- In a robot's lift, a hanging loop of cables follows a shelf that rises 300 mm. This part holds the loop's moving end below the shelf.
- The shelf is aluminium, 20 mm thick, and can be reached only from below. It may be drilled or tapped 46 mm from the robot's turning axis.
- A turning actuator, 64 mm across, hangs on that axis to 55 mm below the shelf. From the holding point the wires turn up into its 19 mm bore.
- The wires are cut for a holding point 140 mm below the shelf. The bundle is 9 mm thick and is held by an ordinary cable tie, which must not slip down.
- With the lift down, the shelf's underside is 307 mm above the robot's foot, and the loop needs the lower part of that height.
- Load: less than 5 N, as even solid copper 9 mm thick and 0.7 m long weighs 0.4 kg.
- Dry, clean air; nothing may flake. Make 80 a year.

A fixed point is wanted 140 mm below a shelf, beside an actuator. A straight rod is enough. I turn it from bright 304 bar, which needs no coating that could flake.

The rod is 16 mm thick and 150 mm long. At 46 mm from the axis it clears the actuator's body by 46 - 32 - 8 = 6 mm. Its end is 95 mm below the actuator, which gives the wires room to turn up into the bore, and with the lift down 157 mm remain under it for the loop.

An M10 stud, 18 mm long, screws into the 20 mm shelf from below, so no nut is needed on top. The 16 mm body leaves a 3 mm shoulder round the thread, which pulls up against the shelf and sets the rod square.

Two 4 mm cross holes lie 128 and 140 mm below the shelf. A tommy bar through one tightens the rod; afterwards they take the cable tie, which then can't slide off the end.

The part in build123d (millimetres):

```python
"""Loop rod, drawn upside down: its shoulder meets the shelf's underside at z = 0, and +z points down from the shelf."""

from build123d import *

RIGHT = (1, 0, 0)
CUT = Mode.SUBTRACT


def span(size, middle=0):
    """The two ends of a size."""
    return middle - size / 2, middle + size / 2


PITCH = {2.5: 0.45, 3: 0.5, 4: 0.7, 5: 0.8, 6: 1, 8: 1.25, 10: 1.5, 12: 1.75, 16: 2}
LOOP_ROD_D = 16
LOOP_ROD_L = 150
TIE_ROD_STUD = (10, 18)
TIE_ROD_HOLES, TIE_ROD_END = 12, 16  # pitch of the two holes in such a rod, and their middle from its end


def facing(point, way, x_way=None):
    """A place at a point, with its z axis along a way."""
    return Location(Plane(origin=point, z_dir=way, x_dir=x_way))


def cross_boss(diameter, point, way, length, mode=Mode.ADD):
    """A round boss or bore from a point along any way."""
    with Locations(facing(point, way)):
        Cylinder(diameter / 2, length, align=(Align.CENTER, Align.CENTER, Align.MIN), mode=mode)


def turned(*profile, arc=360, mode=Mode.ADD):
    """A closed profile of (diameter, z), revolved about z."""
    with BuildSketch(Plane.XZ) as section:
        Polygon(*[(d / 2, z) for d, z in profile], align=None)
    revolve(section.sketch, Axis.Z, arc, mode=mode)


def stud_end(d, length, pitch=None):
    """A turned thread below z = 0, with its relief and its chamfer."""
    pitch = pitch or PITCH[d]
    root = d - 1.5 * pitch
    turned((0, -length), (root, -length), (d, 0.75 * pitch - length), (d, -2 * pitch), (root, -2 * pitch), (root, 0), (0, 0))


length = LOOP_ROD_L

with BuildPart() as rod:
    stud_end(*TIE_ROD_STUD)
    turned((0, 0), (LOOP_ROD_D, 0), (LOOP_ROD_D, length - 1), (LOOP_ROD_D - 2, length), (0, length))
    for z in span(TIE_ROD_HOLES, length - TIE_ROD_END):
        cross_boss(4, (-LOOP_ROD_D, 0, z), RIGHT, 2 * LOOP_ROD_D, CUT)  # for a tommy bar, then for the tie

result = rod.part
```
